An optical housing has to be closed against light and dust, and is opened perhaps once in its life. Its flat lid comes down metal to metal on the corners. Between lid and housing a step runs round the opening, 1 mm deep: outside 94.6 × 105.6 mm with 14.3 mm corners, inside 88 × 99 mm with 11 mm corners. Fill it with a seal squeezed by 25 to 40%. The lid has only four screws, so the seal must be soft. It must not reach into the opening, where light passes. 1,000 a year, 5 to 40 °C, dry.

Four screws can't press a solid rubber evenly over a ring this long, so the seal is black closed-cell foam, die-cut flat from sheet.

Thickness follows from the step: 1.5 mm pressed to 1.0 mm is a squeeze of 33%, in the middle of the range.

The ring is 2.6 mm wide in a step of 3.3 mm. Its inner edge stands 0.5 mm back from the opening, and 0.2 mm of play is left on the outside. The web is wide enough for a steel-rule die to cut without tearing. Corners are 14.1 mm outside and 11.5 mm inside, so the width stays the same all the way round.

With its inner edge flush with the opening, the ring could reach into it, which the brief forbids: the play lets it slide 0.2 mm inward, and squeezed foam bulges a further tenth or so at its free inner edge. So the inner edge is set back by 0.5 mm all round, to 89 × 100 mm with 11.5 mm corners, and stays about 0.2 mm clear of the opening at worst. That leaves a web of 2.6 mm, still well over the foam's thickness.

The model, in CadQuery:

```python
"""Lid gasket."""

import cadquery as cq

BOX_X0 = -19
BOX_X1 = 79
BOX_Y0 = -3
BOX_Y1 = 106
BOX_WALL = 5
ROOM_R = 11
GASKET_T = 1.5
REBATE_W = 3.3
SETBACK = 0.5  # keeps the ring out of the opening when it slides and bulges


def box_outline(less, radius, height):
    return (
        cq.Workplane("XY")
        .center((BOX_X0 + BOX_X1) / 2, (BOX_Y0 + BOX_Y1) / 2)
        .rect(BOX_X1 - BOX_X0 - 2 * less, BOX_Y1 - BOX_Y0 - 2 * less)
        .extrude(height)
        .edges("|Z")
        .fillet(radius)
    )


def box_rebate(width, height):
    return box_outline(BOX_WALL - width, ROOM_R + width, height)


gasket = box_rebate(REBATE_W - 0.2, GASKET_T).cut(box_rebate(SETBACK, GASKET_T))

result = gasket
```
